An upright mast in a toy turns at about 6 rpm and needs a guide at two heights. One piece should serve both, 40,000 a year.

Datum is the surface it stands on, with the mast's axis in the middle. Four studs, 4.8 across and 1.7 high, stand round the axis at x, y = ±4, and the piece presses on to them by hand. The mast is a cross axle, 4.8 over its tips. At the lower place it ends 0.8 above the surface, with its last 0.8 tapered; at the upper one it goes right through. There a ribbed sleeve 9.8 across turns just above, from z = 3.4, so nothing may stick up under it.

The load is a 6 g dish and whatever a child's hand adds. It runs dry.

The sleeve leaves 3.4 of height, so the piece is one plate high, 3.2, with a smooth top and no studs. Round, at 15.8 across, it suits a turning mast. ABS, injection moulded, grips the studs and is slippery enough at 6 rpm.

A 4.9 hole goes right through and gives the mast 0.1 play. At the lower place 1.6 mm of full-width axle still runs in it.

The difficulty is room between the studs: their inner sides are only 3.26 from the axis. The tube round the hole is 7.2 across, so it is scalloped where the studs stand, and the scallops grip them. A wall of about 0.8 remains.

The studs also reach 8.06 out, past the tile's own edge, so the rim has four notches 4.3 wide on the diagonals. They stop at z = 2 and don't show from above.

The part in build123d (millimetres):

```python
"""Round tile."""

import math
from build123d import *

PITCH = 8
GAP = 0.1  # each side of a brick stands back from the grid
PLATE_H = 3.2
STUD_D = 4.8
GRIP = 0.02  # interference on the studs; the tile goes on and off by hand, and the moulds are tuned to it
SEAT_H = 2  # straight depth of a stud seat
HOLE_D = 4.9  # round hole, in which the cross axle turns
DRAFT = 0.6
EDGE = 0.15
STALK_D = 7.2
NOTCH_W = 4.3  # in the round tile's rim


def span(studs):
    return studs * PITCH - 2 * GAP


def seat(studs):
    return (studs - 1) * PITCH + STUD_D - GRIP


def grid(nx, ny):
    return [((i - (nx - 1) / 2) * PITCH, (j - (ny - 1) / 2) * PITCH) for i in range(nx) for j in range(ny)]


def posts(d, z0, z1, at=((0, 0),), taper=0, plane=Plane.XY, mode=Mode.ADD):
    """Round posts or holes, d across at z0; they narrow by taper toward z1."""
    far = d - 2 * abs(z1 - z0) * math.tan(math.radians(taper))
    low, high = (d, far) if z1 > z0 else (far, d)
    with Locations(*[plane.location * Pos(x, y, (z0 + z1) / 2) for x, y in at]):
        Cone(low / 2, high / 2, abs(z1 - z0), mode=mode) if taper else Cylinder(d / 2, abs(z1 - z0), mode=mode)


def bearing_tubes(at):
    """Through holes in a plate: their tubes are fuller, and scalloped where they grip the studs."""
    posts(STALK_D, 0, SEAT_H, at)
    posts(STUD_D - GRIP, 0, SEAT_H, sorted({(x + dx, y + dy) for x, y in at for dx, dy in grid(2, 2)}), mode=Mode.SUBTRACT)
    posts(HOLE_D, 0, PLATE_H, at, mode=Mode.SUBTRACT)


def round_shell(size, notch_w):
    """A round plate's body; its rim is notched where the studs under it would stand in the way."""
    posts(span(size), 0, SEAT_H)
    posts(span(size), SEAT_H, PLATE_H, taper=DRAFT)
    fillet(edges().group_by(Axis.Z)[-1], EDGE)
    posts(seat(size), 0, SEAT_H, mode=Mode.SUBTRACT)
    with BuildSketch() as notches:
        with PolarLocations(span(size) / 2, 4, 45):
            Rectangle(PITCH / 2, notch_w)
    extrude(notches.sketch, amount=SEAT_H, mode=Mode.SUBTRACT)


with BuildPart() as tile:
    round_shell(2, NOTCH_W)
    bearing_tubes([(0, 0)])

result = tile.part
```
